Needed: the shaft of an outrunner motor that drives a drone's propeller directly. Datum: the lower face of the lower bearing; z up.
- Two 696 bearings (6 mm bore, 5 mm wide) sit at z 0 to 5 and z 21 to 26.
- The motor's bell is pressed onto the shaft from z 26 to 34. The propeller hub is screwed to the bell's top and has a 9.1 mm hole over the shaft, 4.5 mm deep.
- The propeller pulls the bell upward with 50 N. The bell must not slide off even if the press fit lets go, and the shaft must not leave its bearings.
- Shims of 0.1 to 0.5 mm under the lower bearing's inner ring set the end play.
- Up to 5,000 rpm, in damp air with traces of pesticide.
- 80,000 a year.

Bell and hub are screwed together, so the shaft carries no drive torque, only thrust and side loads. Its diameter of 6 mm follows from the bearings.

The bell must be caught from above, so the shaft has a head 9 mm across and 2 mm high that disappears in the hub's hole. Cold heading forms it from wire with almost no waste. I choose 420 stainless, hardened to 48 HRC and ground, for wear at the bearing seats and for the damp.

At the lower end a rolled groove, 5 mm across and 0.75 mm wide, takes a standard retaining clip. Its upper edge lies 0.3 mm below the bearing and leaves room for the shim. The 50 N press on a shoulder of 8.6 mm², about 6 MPa. A slim chamfer leads the shaft through bell and bearings.

The model, in CadQuery:

```python
"""Motor shaft. The lower face of the lower bearing, z = 0 in the brief, lies at z = 13 here."""

import cadquery as cq

SHAFT_D = 6
TOWER = (13, 39)
BELL_Z = (21, 47)
SHAFT_HEAD, SHAFT_END = (9, 2), 10.5
CLIP_GROOVE = (5, 0.75)  # DIN 6799
SHIM_T = 0.3  # picked on assembly to set the end play
GROOVE_Z = TOWER[0] - SHIM_T - CLIP_GROOVE[1]

r, top = SHAFT_D / 2, BELL_Z[1] + SHAFT_HEAD[1]
shaft = (
    cq.Workplane("XZ")
    .polyline([(0, SHAFT_END), (r - 0.4, SHAFT_END), (r, SHAFT_END + 0.7), (r, BELL_Z[1]), (SHAFT_HEAD[0] / 2, BELL_Z[1]),
               (SHAFT_HEAD[0] / 2, top - 0.4), (SHAFT_HEAD[0] / 2 - 0.4, top), (0, top)])
    .close()
    .revolve(360, (0, 0), (0, 1))
)
groove = (
    cq.Workplane("XY", origin=(0, 0, GROOVE_Z))
    .circle((SHAFT_D + 1) / 2)
    .circle(CLIP_GROOVE[0] / 2)
    .extrude(CLIP_GROOVE[1])
)

result = shaft.cut(groove)
```
